This removable tray carries the print sheet of an unheated PLA printer. Datum: centre of the floor it lies on, door toward −y, mm.
- Print face 12 above the floor, where the nozzle reaches it.
- The sheet is magnetic steel, 170 across and 0.5 thick, with a tab 24 wide that ends 100 in front of the centre. Fingers must get under the tab.
- Two floor pins at (±120, −100): 8 across, 10 high, with a 60° point ending 2 across. The user can't see them.
- Two round guides, 8 across and 25 high, at (±194, −18), stop the tray as it is pushed in.
- Two magnets, 8 across, lie flush in the floor at (±90, −110).
- Room: 477 between the front posts; y from −183 (door) to 273; wall feet, 240 long, begin 166 out at 30° and 150°.
- The tray must stay down while the sheet is peeled, and lift out by hand.
- 200 a year.

The print face height sets the thickness: one 12 mm acrylic sheet, routed from below and then from above, with no tool to pay for. The bed is unheated, so acrylic bears the service temperature.

The tray is 426 mm wide. Its shoulders come within about 1 mm of the guides, which puts the sockets over the pins. One socket is round and the other a slot, both 8.2 mm wide, so a spacing error can't jam them. Their mouths widen by 1.4 mm a side and catch the points from 4 mm off. They are 10.5 mm deep and leave 1.5 mm above.

A recess 0.5 mm deep sets the sheet flush, over pockets for seven 10 × 3 mm magnets. A notch 46 mm across and 8 mm deep opens under the tab. Two pockets below take magnets that meet those in the floor. Under the front edge a sloped recess, 5.5 mm deep, lets the fingers in and leaves 6.5 mm of acrylic.

CAD program (FreeCAD, mm):

```python
"""Bed tray."""

from math import cos, radians, sin, sqrt, tan
import FreeCAD as App
import Part
from FreeCAD import Vector

APOTHEM = 186
CORNER_R = 90
CORNER_OUT = 2 * (APOTHEM - CORNER_R)
TRAY_T, TRAY_HALF, TRAY_FRONT, TRAY_CORNER_X, TRAY_CORNER_R = 12, 213, -166, 166, 50
TRAY_SHOULDER, TRAY_NECK, TRAY_INSET, TRAY_CHAMFER = -32, -22, 32, 1.5
GRIP_HALF, GRIP_L, GRIP_DEEP, GRIP_SLOPE = 150, 20, 5.5, 30
TRAY_PINS, TRAY_PIN, TRAY_PLAY = [(-120, -100), (120, -100)], (8, 10), 0.2
SOCKET_MOUTH = 1.4
FUNNEL = 30
TRAY_PIN_DEEP = TRAY_PIN[1] + 0.5
TRAY_MAGNETS, MAGNET = [(-90, -110), (90, -110)], (8, 3)  # hold the tray down while the sheet is peeled
SHEET_D = 170
SHEET_T = 0.5
BED_MAGNET_R = 62
BED_MAGNET = (10, 3)
THUMB_D, THUMB_DEEP, THUMB_Y = 46, 8, -101  # a finger gets under the sheet's tab
BOTH = (-1, 1)
UP = Vector(0, 0, 1)


def xy(angle, out, along=0):
    """The point that lies `out` in that direction and `along` to the left of it."""
    a = radians(angle)
    return out * cos(a) - along * sin(a), out * sin(a) + along * cos(a)


BED_MAGNETS = [(0, 0), *(xy(a, BED_MAGNET_R) for a in range(0, 360, 60))]


def line(a, b):
    return Part.LineSegment(a, b).toShape()


def arc(a, b, c):
    return Part.Arc(a, b, c).toShape()


def tray_blank():
    rear = CORNER_R - TRAY_INSET
    neck = (APOTHEM - TRAY_INSET - TRAY_NECK / 2) / cos(radians(30))
    corner_end = TRAY_FRONT + TRAY_CORNER_R - sqrt(TRAY_CORNER_R**2 - (TRAY_HALF - TRAY_CORNER_X) ** 2)
    tangent = (rear * cos(radians(30)), CORNER_OUT + rear / 2)
    dx, dy = xy(-45, TRAY_CORNER_R)
    right = [
        Vector(TRAY_CORNER_X, TRAY_FRONT, 0),
        Vector(TRAY_CORNER_X + dx, TRAY_FRONT + TRAY_CORNER_R + dy, 0),
        Vector(TRAY_HALF, corner_end, 0),
        Vector(TRAY_HALF, TRAY_SHOULDER, 0),
        Vector(neck, TRAY_NECK, 0),
        Vector(*tangent, 0),
    ]
    left = [Vector(-p.x, p.y, 0) for p in right]
    outline = Part.Wire([
        line(left[0], right[0]),
        arc(right[0], right[1], right[2]),
        line(right[2], right[3]),
        line(right[3], right[4]),
        line(right[4], right[5]),
        arc(right[5], Vector(0, CORNER_OUT + rear, 0), left[5]),
        line(left[5], left[4]),
        line(left[4], left[3]),
        line(left[3], left[2]),
        arc(left[2], left[1], left[0]),
    ])
    blank = Part.Face(outline).extrude(UP * TRAY_T)
    necks = [
        e for e in blank.Edges
        if abs(abs(e.CenterOfMass.x) - neck) < 0.01 and abs(e.CenterOfMass.y - TRAY_NECK) < 0.01
    ]
    blank = blank.makeFillet(10, necks)
    return blank.makeChamfer(TRAY_CHAMFER, [e for e in blank.Edges if e.BoundBox.ZMin > TRAY_T - 0.01])


def grip_floor(grow=0, z=0):
    """The flat of the finger recess under the tray's front edge."""
    r = 8 + grow
    x, y = GRIP_HALF - 8, GRIP_L - 8
    corners = [(x, y, 0), (-x, y, 90), (-x, -y, 180), (x, -y, 270)]
    arcs = []
    for cx, cy, start in corners:
        points = []
        for a in (start, start + 45, start + 90):
            px, py = xy(a, r)
            points.append(Vector(cx + px, TRAY_FRONT + cy + py, z))
        arcs.append(points)
    edges = []
    for i, points in enumerate(arcs):
        edges += [arc(*points), line(points[2], arcs[(i + 1) % 4][0])]
    return Part.Wire(edges)


def tray_sockets():
    """A hole and a slot, which set the tray on the floor's two pins."""
    r = (TRAY_PIN[0] + TRAY_PLAY) / 2
    hole = Part.makeCylinder(r, TRAY_PIN_DEEP, Vector(*TRAY_PINS[0], 0))
    x, y = TRAY_PINS[1]
    left, right = x - 1.5, x + 1.5
    slot = Part.Wire([
        line(Vector(left, y - r, 0), Vector(right, y - r, 0)),
        arc(Vector(right, y - r, 0), Vector(right + r, y, 0), Vector(right, y + r, 0)),
        line(Vector(right, y + r, 0), Vector(left, y + r, 0)),
        arc(Vector(left, y + r, 0), Vector(left - r, y, 0), Vector(left, y - r, 0)),
    ])
    return [hole, Part.Face(slot).extrude(UP * TRAY_PIN_DEEP)]


def socket_funnels():
    """The tapered mouths of the hole and the slot."""
    top = (TRAY_PIN[0] + TRAY_PLAY) / 2
    bottom = top + SOCKET_MOUTH
    h = SOCKET_MOUTH / tan(radians(FUNNEL))
    hole = Part.makeCone(bottom, top, h, Vector(*TRAY_PINS[0], 0))
    x, y = TRAY_PINS[1]
    left = x - 1.5
    profile = Part.makePolygon([
        Vector(left, y - bottom, 0),
        Vector(left, y + bottom, 0),
        Vector(left, y + top, h),
        Vector(left, y - top, h),
        Vector(left, y - bottom, 0),
    ])
    slot = Part.Face(profile).extrude(Vector(3, 0, 0))
    ends = []
    for s in BOTH:
        centre = Vector(x + s * 1.5, y, 0)
        half = Part.makeCone(bottom, top, h, centre, UP, 180)
        ends.append(half.rotated(centre, UP, -90 * s))
    return [hole, slot.multiFuse(ends).removeSplitter()]


run = GRIP_DEEP / tan(radians(GRIP_SLOPE))
mouth, flat = grip_floor(run), grip_floor(0, GRIP_DEEP)

tray = tray_blank()
cuts = [Part.makeLoft([mouth, flat], True, True)]
cuts += tray_sockets()
cuts += socket_funnels()
for x, y in TRAY_MAGNETS:
    cuts.append(Part.makeCylinder(MAGNET[0] / 2 + 0.1, MAGNET[1], Vector(x, y, 0)))
cuts.append(Part.makeCylinder(SHEET_D / 2 + 0.5, SHEET_T, Vector(0, 0, TRAY_T - SHEET_T)))
cuts.append(Part.makeCylinder(THUMB_D / 2, THUMB_DEEP, Vector(0, THUMB_Y, TRAY_T - THUMB_DEEP)))
for x, y in BED_MAGNETS:
    deep = SHEET_T + BED_MAGNET[1]
    cuts.append(Part.makeCylinder(BED_MAGNET[0] / 2 + 0.1, deep, Vector(x, y, TRAY_T - deep)))
for tool in cuts:
    tray = tray.cut(tool)

result = tray
Part.show(result)
```
